A bought flat-fan spray tip with an R 1/8 thread must be held under a solenoid valve, and this part joins the two. It is pushed up into a plastic block. Measured from the block's lower face, the bore is 18 mm wide for 13 mm, then 12 mm wide for 2.7 mm to house an 8.5 x 2 O-ring, then 9 mm. The valve's rubber-tipped plunger closes on the part at 24 mm, and can pull with 6 N against liquid at 6.2 bar. The flow is 0.85 l/min of herbicide. The tip's flats sit in a plate below the block and set the fan's direction. We use 480 a year.

The plunger must open against pressure, so the seat is small. On a 3 mm crest, 6.2 bar presses with 4.4 N, which leaves some of the 6 N for the spring. A 4 mm crest would need 7.8 N, more than those 6 N. The 2.5 mm bore passes 0.85 l/min at about 3 m/s, with little loss.

The head is 17.8 mm and the shank 8.8 mm, so each has 0.1 mm all round. The O-ring lies on the plain shank above the head, and no groove is needed.

Nothing keys the part, so it turns freely in its bore. The tip can be tightened wherever its taper thread ends, and its own flats still align the fan.

Every surface is round about one axis, so it is turned from bar and tapped from below. Stainless 303 cuts freely and resists the spray.

CAD program (FreeCAD, mm):

```python
"""Wide nozzle. Takes a bought flat-fan tip. It turns freely in the cassette, so the tip's own flats set the fan, wherever its thread tightens."""

import math
import FreeCAD as App
import Part
from FreeCAD import Vector

CHAMBER_D = 9
NOZZLE_D = 18
NOZZLE_PLAY = 0.2
NOZZLE_HEAD = 13
NOZZLE_SHANK = 22
SEAT_D = 3
SEAT_Z = 24
NOZZLE_BORE = 2.5
TIP_THREAD, TIP_PITCH, TIP_TAPPED, TIP_DRILLED = 9.73, 0.907, 8, 10  # R 1/8, ISO 7-1
LEAD_IN = 0.5
UP = Vector(0, 0, 1)


def tapped_hole(body, d, pitch, tapped, drilled, at, way):
    """A blind thread, with the drill's point below it."""
    core = (d - pitch) / 2
    body = body.cut(Part.makeCylinder(d / 2, tapped, at, way))
    body = body.cut(Part.makeCylinder(core, drilled, at, way))
    return body.cut(Part.makeCone(core, 0, core / math.tan(math.radians(59)), at + way * drilled, way))


def turned(*corners):
    """A body about z, from its half section (radius, z)."""
    points = [Vector(r, 0, z) for r, z in corners]
    section = Part.Face(Part.makePolygon(points + points[:1]))
    return section.revolve(Vector(0, 0, 0), UP, 360)


def nozzle_profile(bottom):
    """Head, shank and tail. An O-ring sits on the shank, and the tail's narrow crest is the valve's seat: 6.2 bar press the plunger on it with 4.4 N."""
    head, shank = (NOZZLE_D - NOZZLE_PLAY) / 2, (CHAMBER_D - NOZZLE_PLAY) / 2
    return [(head, bottom), (head, NOZZLE_HEAD - LEAD_IN), (head - LEAD_IN, NOZZLE_HEAD), (shank, NOZZLE_HEAD), (shank, NOZZLE_SHANK - 1), (shank - 0.5, NOZZLE_SHANK), (SEAT_D / 2, SEAT_Z)]


nozzle = turned((NOZZLE_BORE / 2, 0), *nozzle_profile(0), (NOZZLE_BORE / 2, SEAT_Z))
nozzle = tapped_hole(nozzle, TIP_THREAD, TIP_PITCH, TIP_TAPPED, TIP_DRILLED, Vector(0, 0, 0), UP)

result = nozzle.removeSplitter()
Part.show(result)
```
